Two of these, one on each side, form the elbow hinge of a robot arm. Taking the outer face of the forearm housing's iron lug as zero, the lug has a 50 mm bore 30 mm deep, with 26 mm of iron behind its floor. Outside the lug, a shaft seal for an 80 mm journal runs from 5 to 15 mm, and the 55 mm inner ring of a taper roller bearing from 20 to 41 mm, pressed inwards by its preload. The part goes in from outside through the bearing's 100 mm bore, once the housing is in place. The worse side takes 59 kN across, at 31.4 mm. It swings in grease. 600 a year.

The housing can only enter the arm's fork without its pins, so each is a stepped plug that goes in last. A 49.96 mm spigot, 29 mm long, locates it in the lug and leaves 1 mm at the floor, so that the 80 mm shoulder seats on the lug's face. An M16 × 90 screw through the 17.5 mm centre hole pulls it tight into a thread behind the bore.

That shoulder is also the seal's journal, up to 18 mm. A 66 mm step then stops the bearing's inner ring at 20 mm and stays clear of the cage. The 55.02 mm seat grips the ring and ends 1 mm inside it.

Bending is worst at the lug's face: 59 kN × 31.4 mm / 12,060 mm³ = 154 MPa. Any corner there raises it, so I choose 42CrMo4 rather than mild steel. That alone isn't enough: under a load that comes and goes, a sharp corner starts cracks in strong steel too. So the shoulder's face has a groove round the spigot, 4 mm wide and 2.5 mm deep, with radii of 1.5 mm at its floor. It takes nothing from the lug, and leaves the shoulder's outer 10 mm to seat there. Its root sees about 2.3 × 154 MPa = 354 MPa each time the full load comes, which is a swing of ±177 MPa about a mean of 177 MPa. Quenched and tempered 42CrMo4 of this size yields at 650 MPa, breaks at 900 MPa and, as turned, bears a lasting swing of about ±300 MPa about zero. 177 / 300 + 177 / 900 = 0.79, and cracks are to be feared from 1 up. With no groove, only the 0.4 mm radius of a turning tool's tip, the factor would be about 3.2 instead of 2.3, and the sum 1.1.

Every surface is round about one axis, so turning shapes it all. The bearing's seat and the seal's journal are then ground, the journal by plunging, so that no spiral marks lead grease under the lip.

CAD program (CadQuery, mm):

```python
"""Elbow pin. Z runs outwards along the hinge's axis from the arm's middle; the lug's outer face lies at z = 110."""

import cadquery as cq

FIT = 0.08
SEAT = 0.02
LEAD_IN = 0.6
CLEARANCE = {3: 3.4, 4: 4.5, 5: 5.5, 6: 6.6, 8: 9, 10: 11, 12: 13.5, 16: 17.5, 20: 22}
# bearing and seal: d, od, w
ELBOW_BEARING, ELBOW_SEAL, ELBOW_SEAT = (55, 100, 22.75), (80, 100, 10), 130  # 30211
LUG_OUT = 110
PIN_SPIGOT = (50, 30)
PIN_GROOVE = (4, 2.5, 1.5)  # round the spigot, in the shoulder's face, against cracks: width, depth and the radii at its floor
ELBOW_PIN_SCREW = (16, 90, 70)  # d, length, grip; grip: from the joint face to under the head

PIN_FOOT = LUG_OUT - PIN_SPIGOT[1]
bottom, top = PIN_FOOT + 1, PIN_FOOT + ELBOW_PIN_SCREW[2]
bore = CLEARANCE[ELBOW_PIN_SCREW[0]] / 2
spigot = (PIN_SPIGOT[0] - FIT / 2) / 2
groove = spigot + PIN_GROOVE[0]
groove_floor = LUG_OUT + PIN_GROOVE[1]
floor_radius = PIN_GROOVE[2]
collar = ELBOW_SEAL[0] / 2
shoulder = 66 / 2
journal = (ELBOW_BEARING[0] + SEAT) / 2

result = (
    cq.Workplane("XZ")
    .moveTo(bore + LEAD_IN, bottom)
    .lineTo(spigot - LEAD_IN, bottom)
    .lineTo(spigot, bottom + LEAD_IN)
    # rounds the groove's floor
    .lineTo(spigot, groove_floor - floor_radius)
    .tangentArcPoint((spigot + floor_radius, groove_floor), relative=False)
    .lineTo(groove - floor_radius, groove_floor)
    .tangentArcPoint((groove, groove_floor - floor_radius), relative=False)
    .lineTo(groove, LUG_OUT + LEAD_IN)
    .lineTo(groove + LEAD_IN, LUG_OUT)
    # collar under the seal
    .lineTo(collar - LEAD_IN, LUG_OUT)
    .lineTo(collar, LUG_OUT + LEAD_IN)
    .lineTo(collar, ELBOW_SEAT - 2 - LEAD_IN)
    .lineTo(collar - LEAD_IN, ELBOW_SEAT - 2)
    # bearing's shoulder and seat
    .lineTo(shoulder, ELBOW_SEAT - 2)
    .lineTo(shoulder, ELBOW_SEAT - LEAD_IN)
    .lineTo(shoulder - LEAD_IN, ELBOW_SEAT)
    .lineTo(journal, ELBOW_SEAT)
    .lineTo(journal, top - LEAD_IN)
    .lineTo(journal - LEAD_IN, top)
    # screw's bore
    .lineTo(bore + LEAD_IN, top)
    .lineTo(bore, top - LEAD_IN)
    .lineTo(bore, bottom + LEAD_IN)
    .close()
    .revolve(360, (0, 0, 0), (0, 1, 0))
)
```
